- Sits on a radio's band switch shaft and swings a coloured flag that shows the band.
- Seen from the front, the flag's pivot is 69 left of the shaft and 17 above it. The switch has three positions, 30° apart; the middle one points at the pivot.
- In the upper end position the shaft's flat faces straight down.
- The flag is 2 thick, with a slot 4.3 wide, its round ends centred 38 and 47 from its pivot.
- Depths from the flag's rear face: the shaft, 6 mm, has its flat from 2 forwards; the switch's bush ends 8 behind; the front wall is 20.5 forwards.
- A stock knurled brass hub, 14 in diameter and 11 long, bore 6, has an M4 set screw 4 from one end. It must be held firmly, with its screw reachable from below.
- Load at the slot: 2 N. Warm air near lamps. 20,000 a year.

An arm, a pin and a grip on a brass hub make one moulding: phenolic, compression-moulded round the hub. It doesn't soften near the lamps.

The slot sets the pin's radius. The pivot is 71 mm away, so a pin at 32 stands 39 from it in the middle position and 46 at the ends, inside the slot both times. The arm is set 30° above the line to the pivot when the flat faces down, so the flag swings equally to both sides, 20° a step.

The arm is 10 wide and 3 thick and runs 1.5 mm behind the flag. The pin tapers from 4.2 to 4.0 for draft and reaches 1.5 mm beyond the flag, so it can't drop out. Its bending is under 2 MPa.

The boss is 25 across, which leaves 5.5 mm of wall round the hub against cracking. It reaches forwards so that the screw lands on the flat. A tapered hole below lets the key in.

The model, in OpenSCAD:

```openscad
/*
Band crank, in the upper end position.

Seen from the front, x is to the right and y up from the shaft's axis; z is forwards.
The flag's rear face is at z = 1.
*/

$fn = 96;
eps = 0.01;

CLEAR_4 = 4.5;
DIAL = [104, 180];
KNOB_Z = 65;
KNOB_PITCH = 69;
BAND = [DIAL[0] + KNOB_PITCH, KNOB_Z];
HUB_D = 25;
INSERT_D = 14;
INSERT_Z = [-7, 4];
WHEEL_W = 7;
HUB_L = 16;
HUB_SCREW_Z = HUB_L + INSERT_Z[0];

function bearing(start, end) = atan2(end[1] - start[1], end[0] - start[0]);

BAND_STEP = 30;
CRANK_R = 32;
CRANK_T = 3;
CRANK_PIN = 4;
ARM_W = 10;
FLAG = [DIAL[0], 82];
CRANK_ANGLE = bearing(BAND, FLAG) - BAND_STEP;

back = -WHEEL_W / 2;

// The tapered hole through which a key reaches the set screw.
module key_hole() {
    rotate([90, 0, 0])
        cylinder(h = 80, r1 = CLEAR_4 / 2, r2 = CLEAR_4 / 2 + 0.8);
}

module insert_room() {
    translate([0, 0, INSERT_Z[0] - eps])
        cylinder(h = INSERT_Z[1] - INSERT_Z[0] + eps, d = INSERT_D);
    key_hole();
}

// The drafted disc and arm, with the arm along +x and the underside at z = 0.
module crank_plate() {
    disc_r = HUB_D / 2 + 1;
    arm_r = ARM_W / 2;
    draft = CRANK_T * tan(1.5);
    half_angle = asin(arm_r / disc_r);
    root_x = disc_r * cos(half_angle);

    // the disc
    cylinder(h = CRANK_T, r1 = disc_r, r2 = disc_r - draft);

    // the root of the arm, with the draft carried round both inner corners
    difference() {
        linear_extrude(CRANK_T)
            polygon([[0, 0], [root_x, -arm_r], [root_x, arm_r]]);
        for (y = [-arm_r, arm_r])
            translate([root_x, y, 0])
                cylinder(h = 2 * CRANK_T, r1 = 0, r2 = 2 * draft);
    }

    // the arm and its round end
    hull()
        for (x = [0, CRANK_R])
            translate([x, 0, 0])
                cylinder(h = CRANK_T, r1 = arm_r, r2 = arm_r - draft);
}

module crank() {
    difference() {
        translate([0, 0, back]) {
            rotate([0, 0, CRANK_ANGLE]) {
                crank_plate();
                translate([CRANK_R, 0, 0])
                    cylinder(h = WHEEL_W + 1, r1 = CRANK_PIN / 2 + 0.1, r2 = CRANK_PIN / 2);
            }
            cylinder(h = HUB_L - back, r1 = HUB_D / 2 + 0.4, r2 = HUB_D / 2);
        }
        translate([0, 0, back - eps])
            cylinder(h = HUB_L - back + eps, r1 = 4, r2 = 3.5);
        translate([0, 0, HUB_SCREW_Z])
            rotate([0, 180, 0])
                insert_room();
    }
}

crank();
```
